Job: carry the spinning bell of a small drone motor and keep it from lifting off. Heights are in mm from the motor's mounting face.

The shaft runs in two ball bearings of 2 mm bore, between z 0 and z 8.2, and must slide through them at assembly. Above them the bell has a 2.00 mm bore from z 8.2 to 14.1, and must never slip or come off. Below, a DIN 6799 clip of size 1.5, 0.4 thick, bears on the lower bearing's inner race at z 0. Nothing may reach below z -3.8, where a cover closes the arm.

At full throttle the rotor pulls up with about 0.74 N and takes 7.7 mN m, at 11,700 rpm. Crashes try to bend the shaft. We use 200,000 a year.

One straight diameter cannot both slide through the bearings and grip the bell, so the shaft has two. It is 1.99 mm up to z 8.5, which leaves 0.01 mm in the bearings, and 2.02 mm above that, a press fit in the bell's bore. The bearings go on from the thin end.

I take stainless steel 420, because it hardens and so resists bending and wear at only 2 mm. Blanks are cut and pointed from wire, grooved for the clip, hardened, then ground centreless to the two sizes.

The clip's groove is 1.5 mm across at its floor and 0.5 mm wide, just below z 0. With a 0.4 mm clip that leaves 0.1 mm of end play. The shaft ends at z -1.2, well short of the cover, and both ends have a 0.2 mm chamfer to start them in their bores.

The model, in OpenSCAD:

```openscad
// Motor shaft.

$fn = 96;

BELL_TOP = 11.1;
// it slides through the bearings and is pressed into the bell
SHAFT_D = 2;
SHAFT_RUN = 1.99;
SHAFT_SEAT = 2.02;
SHAFT_LOW = -1.2;
CLIP_GROOVE = 1.5;
CLIP_GROOVE_W = 0.5;
CLIP_GROOVE_Z = -0.5;
CAP_UNDER = 8.5;
CAP_NOSE_H = 3;
CAP_TOP = BELL_TOP + CAP_NOSE_H;
LEAD_IN = 0.2;

module ring(outer, inner, low, high) {
    rotate_extrude()
        translate([inner / 2, low])
            square([(outer - inner) / 2, high - low]);
}

module shaft() {
    difference() {
        rotate_extrude()
            polygon([
                [0, SHAFT_LOW],
                [SHAFT_RUN / 2 - LEAD_IN, SHAFT_LOW],
                [SHAFT_RUN / 2, SHAFT_LOW + LEAD_IN],
                [SHAFT_RUN / 2, CAP_UNDER],
                [SHAFT_SEAT / 2, CAP_UNDER],  // pressed into the bell
                [SHAFT_SEAT / 2, CAP_TOP - LEAD_IN],
                [SHAFT_SEAT / 2 - LEAD_IN, CAP_TOP],
                [0, CAP_TOP]
            ]);
        ring(2 * SHAFT_D, CLIP_GROOVE, CLIP_GROOVE_Z, CLIP_GROOVE_Z + CLIP_GROOVE_W);
    }
}

shaft();
```
